The left arm of a cassette lift carries one end of a drawn-out cassette. Measure x inboard from the carriage's vertical mounting face, y forward from the rack's stored cassettes, z down from the carried cassette's underside.

- Mounting face: available from y = 75 to 650.
- Rail, 40 mm wide: stands on the arm at x = 215, its foot at z = 40.
- Wheels stop at y = 325 and 935; together they bring 12.7 kN, at x = 210.
- Three guide brackets, M8: x = 146, y = 320, 590, 860.
- An M12 × 1 sensor looks inboard at y = 200, z = 107, its face at x = 265. Moving stubs pass at x = 270.
- End-stop plate: y = 1,070.
- Rack brackets reach forward to y = 130, and the arm passes them vertically. A drive motor's top is at z = 202.

Ten a year.

The load acts 210 mm from the mounting face, so the arm is twisted by 12.7 × 0.21 = 2.7 kN·m. A closed tube handles that easily: in 260 × 140 × 8 the shear is 2.7 × 10⁶ / (2 × 252 × 132 × 8) = 5 MPa. A channel of that wall, open below, would see over 230 MPa, past the shear yield of S355.

The tube fills the room. It ends 10 mm short of the stubs, 22 above the motor and 10 in front of the rack brackets. That makes it 930 mm long up to the stop plate.

It is sawn square from stock. Three M8 threads go in the top wall for the guide brackets and one M12 × 1 in the inboard wall for the sensor; 8 mm of wall is enough thread for both. These holes make the arm left-handed. It is painted with the carriage it is welded to.

The model, in build123d:

```python
"""Left arm, about the middle of its tube: X points inboard, Y up and Z to the front.

The constants give places in the whole store: X outward from its middle, Y to the rear from the stored cassettes, Z up from the floor.
"""

import math
from build123d import *

PLATE = 15
RIDE = 20  # underside of a cassette above its rail
GUIDE_FACE = 2378
CHEEK_IN = 2585
PRESENTED_Z = 1000
ARM, ARM_Y = (260, 140, 8), (-1070, -140)
ARM_RAIL = (40, 20)
ARM_OUT = CHEEK_IN - PLATE
ARM_X = ARM_OUT - ARM[0] / 2
ARM_MID = sum(ARM_Y) / 2
ARM_TOP = PRESENTED_Z - RIDE - ARM_RAIL[1]
ARM_Z = ARM_TOP - ARM[1] / 2
GUIDE = (10, 75)
GUIDE_X = GUIDE_FACE + GUIDE[0] / 2
GUIDE_BRACKET_Y = (-860, -590, -320)
GUIDE_SCREW = 36
SWITCH = (12, 50)
PARK_Y = -200
PULL_PITCH = 19.05
IDLER_TEETH = 15
PULL_TEETH = 19
IDLER_R, PULL_R = (PULL_PITCH / 2 / math.sin(math.pi / n) for n in (IDLER_TEETH, PULL_TEETH))
IDLER_Z = 939
PARK_AT = (PARK_Y, IDLER_Z - IDLER_R)


def hollow(w, h, wall):
    """A cold-formed hollow section, EN 10219."""
    with BuildSketch() as section:
        RectangleRounded(w, h, 2 * wall)
        RectangleRounded(w - 2 * wall, h - 2 * wall, wall, mode=Mode.SUBTRACT)
    return section.sketch


def toward(point, way):
    """A place whose Z points that way."""
    return Plane(origin=point, z_dir=way).location


def make_right_arm():
    """Along Z, which points to the front; X is outboard."""
    with BuildPart() as arm:
        extrude(hollow(*ARM), (ARM_Y[1] - ARM_Y[0]) / 2, both=True)
        with Locations(*[toward((GUIDE_X + GUIDE[0] / 2 + GUIDE_SCREW - ARM_X, ARM[1] / 2, ARM_MID - y), (0, 1, 0)) for y in GUIDE_BRACKET_Y]):
            Hole(8 / 2, ARM[2] + 1)
        with Locations(toward((-ARM[0] / 2, PARK_AT[1] - ARM_Z, ARM_MID - PARK_AT[0]), (-1, 0, 0))):
            Hole(SWITCH[0] / 2, ARM[2] + 1)
    return arm.part


with BuildPart() as arm:
    add(mirror(make_right_arm(), Plane.YZ, mode=Mode.PRIVATE))

result = arm.part
```
